- One of two facing fingers that take a sample vial by its cap and lift it from a tray.
- Datum: axis of the M2 screw that holds the finger, z up. One finger sits on the end face of an arm, the other on a 4 x 4 mm rod, and both should be the same part.
- Cap: round, 11 to 12 mm across, from z -8 to -13.5 when gripped.
- Open, the inner faces stand 6.75 mm from the vial's axis. One finger then closes by up to 2.8 mm, with up to 8 N.
- The fingers come down over the cap from above. Neighbouring vials stand 14 mm away.
- Room: up to z 6; the tray's top is at z -21; the moving finger runs in a window 12 mm wide.
- Indoors, with traces of solvent.
- 3,000 a year.

Space between the caps decides the thickness. The finger is a flat strip, 21 x 6 x 0.8 mm, laser-cut from 304 stainless sheet. Open, its outer corner is √(7.55² + 3²) = 8.1 mm from the vial's axis, and the next 11 mm cap begins at 8.5 mm. Caps of 12 mm may brush it at some arm angles; that is to be tested.

A flat face would let a round cap roll sideways. A slot 1.5 mm wide gives it two edges to settle between. The closing sets this width: with a slot of 3.2 mm an 11 mm cap would need 13.5 - 10.5 = 3.0 mm of closing, but the finger closes by 2.8 mm at most, and that cap would stay loose by 0.2 mm. With 1.5 mm the inner faces meet the cap at 2 x √(5.5² - 0.75²) = 10.9 mm apart, which takes 2.6 mm of closing. The 0.2 mm left only just covers the fingers' bending and the tilt of the rod, together 0.19 mm. Each finger bends by 0.04 mm at 8 N; the arm's finger is pushed off its end face, so only the screw's head backs it. The rod has 0.06 mm of play over 5.75 mm of guide: 0.06 / 5.75 x 10.75 = 0.11 mm at mid-cap. A slot of 2 mm would leave only 0.1 mm for both. The slot runs from z -6.5 to -14.5, so the whole cap fits with at least 1 mm above and below.

Beside the slot 4.5 mm of width remains. With 8 N at mid-cap, 4.25 mm below the slot's top, the stress is 8 x 4.25 / (4.5 x 0.8² / 6) = 71 N/mm². It is highest at the rod's lower edge, 8.75 mm above mid-cap: 8 x 8.75 / (6 x 0.8² / 6) = 109 N/mm², which 304 bears.

The tip is ground at 15 degrees on the inside, down to 0.3 mm, to slip over a cap that stands off centre.

The model, in build123d:

```python
"""Finger, drawn flat: x here is the brief's z, and z here runs from the outer face at 0 to the inner face."""

from math import cos, radians, sin
from build123d import *

FINGER_T, FINGER_L, FINGER_TIP, FINGER_BEVEL = 0.8, 17, 0.3, 15
ADD, CUT = Mode.ADD, Mode.SUBTRACT


def at_y(y):
    return Plane.XZ.offset(-y)


def at_z(z):
    return Plane.XY.offset(z)


def about(middle, size):
    return middle - size / 2, middle + size / 2


def polar(r, angle):
    return r * cos(radians(angle)), r * sin(radians(angle))


def drawn(sketch, plane, depth, taper=0, mode=ADD, cove=0):
    """Extrudes a sketch; its walls lean inward by taper, and cove rounds all corners beyond the sketch."""
    way = plane.z_dir * sum(plane.z_dir) * (1 if depth > 0 else -1)
    solids = extrude(sketch.sketch, abs(depth), dir=way, clean=False, mode=Mode.PRIVATE).solids()
    if taper:
        solids = [solid.draft(solid.faces().sort_by(Axis(plane.origin, way))[1:-1], Plane(origin=plane.origin, z_dir=way), taper) for solid in solids]
    if cove:
        solids = [solid.fillet(cove, solid.edges() - solid.edges().group_by(Axis(plane.origin, way))[0]) for solid in solids]
    return add(solids, mode=mode)


def pad(plane, u, v, depth, r=0, taper=0, mode=ADD, at=((0, 0),), cove=0):
    with BuildSketch(plane) as sketch:
        with Locations(*[(a + sum(u) / 2, b + sum(v) / 2) for a, b in at]):
            size = abs(u[1] - u[0]), abs(v[1] - v[0])
            RectangleRounded(*size, r) if r else Rectangle(*size)
    drawn(sketch, plane, depth, taper, mode, cove)


def pocket(*sizes, **more):
    pad(*sizes, mode=CUT, **more)


def boss(plane, d, depth, at=((0, 0),), taper=0, mode=ADD):
    with BuildSketch(plane) as sketch:
        with Locations(*at):
            Circle(d / 2)
    drawn(sketch, plane, depth, taper, mode)


def holes(*sizes, **more):
    boss(*sizes, mode=CUT, **more)


def prism(plane, points, depth, r=0, mode=ADD):
    with BuildSketch(plane) as sketch:
        Polygon(*points, align=None)
        if r:
            fillet(sketch.vertices(), r)
    drawn(sketch, plane, depth, mode=mode)


def spots(middle, offsets, *size, swap=False):
    return [(middle[0] + (b if swap else a), middle[1] + (a if swap else b), *size) for a, b in offsets]


with BuildPart() as finger:
    pad(at_z(0), (-FINGER_L, 4), about(0, 6), FINGER_T, 1)
    holes(at_z(0), 2.2, FINGER_T)
    pocket(at_z(0), (-14.5, -6.5), about(0, 1.5), FINGER_T, 0.5)  # the whole height of the vial's cap centres in this slot
    prism(at_y(-4), spots((-FINGER_L, FINGER_TIP), [(0, 0), polar(4, FINGER_BEVEL), (0, 2)]), 8, mode=CUT)

result = finger.part
```
